A gear reducer raises a loaded cart through a crank and a connecting rod; please design the crank. The reducer's output flange is 76 mm across, with a pilot 24 mm in diameter and 6 mm long. It has five M8 threads on a 60 mm circle, spaced at 60° with one place left free. The rod's pin runs 29 mm from the reducer's axis. It is 20 mm thick, with a head 24 mm across and 2.8 mm high, and is pressed in from the reducer's side. The rod's bearing begins 27 mm from the flange; a separate spacer fills what you leave. The rod pushes with up to 4.4 kN, 35 mm from the flange, and the torque peaks near 130 N m. The axis is 96 mm above the floor, and a chassis rib below reaches 47 mm. 500 a year.

A full disc is the simplest crank here: it is turned in one go, with the pilot bore true to the outside, then bored off centre on the mill. At 92 across it clears the rib by 3.

The thickness of 16 comes from the pin. A recess 26 across and 3 deep in the back takes the pin's head, which the reducer's flange then shuts in, so the pin cannot work out. That leaves 13 mm of press fit to hold it upright against the rod. 42CrMo4 suits this, since only 7 mm of metal stands between the pin's bore and the pilot, and as much outside it.

The pin sits at the free place of the screw circle, well away from the screws. The five M8 heads are sunk in 14 mm counterbores. At 12 kN each and a friction of 0.1 they hold 5 × 1.2 × 30 = 180 N m, above the 130. The disc is blackened.

The model, in FreeCAD:

```python
"""Crank."""

import math
import FreeCAD as App
import Part
from FreeCAD import Vector

CLEAR = {3: 3.4, 4: 4.5, 5: 5.5, 6: 6.6, 8: 9, 10: 11}
LEAD_IN = 0.5
THROW = 29
CRANK_D = 92
CRANK_T = 16
CRANK_PILOT_D = 24
CRANK_SCREW_R = 30
ROD_BEARING = (20, 35, 16, 29)  # GE 20: bore, outside, inner ring's width, sphere


def polar(r, angle):
    return r * math.cos(math.radians(angle)), r * math.sin(math.radians(angle))


def circle_of(r, count, start=0):
    return [polar(r, start + 360 * k / count) for k in range(count)]


CRANK_SCREWS = circle_of(CRANK_SCREW_R, 6)[1:]


def holes(points, z, d, depth):
    """Plain holes down from height z."""
    return [Part.makeCylinder(d / 2, depth, Vector(x, y, z - depth)) for x, y in points]


def lead_in(points, z, d, size=LEAD_IN):
    """The chamfer at the mouth of a bore that opens downward."""
    return [Part.makeCone(d / 2 + size, d / 2 - size, 2 * size, Vector(x, y, z)) for x, y in points]


def revolved(profile):
    """The solid of a half section given as (diameter, z)."""
    points = [Vector(d / 2, 0, z) for d, z in profile]
    face = Part.Face(Part.makePolygon(points + points[:1]))
    return face.revolve(Vector(0, 0, 0), Vector(0, 0, 1), 360)


CRANK_SINK = (14, 8.5)
CRANK_PIN_D = ROD_BEARING[0]
CRANK_HEAD_SEAT = (26, 3)
CRANK_DISC = [(CRANK_PILOT_D + 2 * LEAD_IN, 0), (CRANK_D, 0), (CRANK_D, CRANK_T - 1), (CRANK_D - 2, CRANK_T), (CRANK_PILOT_D, CRANK_T), (CRANK_PILOT_D, LEAD_IN)]


def make_crank():
    crank = revolved(CRANK_DISC)
    tools = holes([(THROW, 0)], CRANK_T, CRANK_PIN_D, CRANK_T)
    tools += holes([(THROW, 0)], CRANK_HEAD_SEAT[1], *CRANK_HEAD_SEAT)
    tools += lead_in([(THROW, 0)], CRANK_HEAD_SEAT[1], CRANK_PIN_D)
    tools += lead_in([(THROW, 0)], 0, CRANK_HEAD_SEAT[0])
    tools += holes(CRANK_SCREWS, CRANK_T, CLEAR[8], CRANK_T)
    tools += holes(CRANK_SCREWS, CRANK_T, *CRANK_SINK)
    for tool in tools:
        crank = crank.cut(tool)
    return crank.removeSplitter()


result = make_crank()
Part.show(result)
```
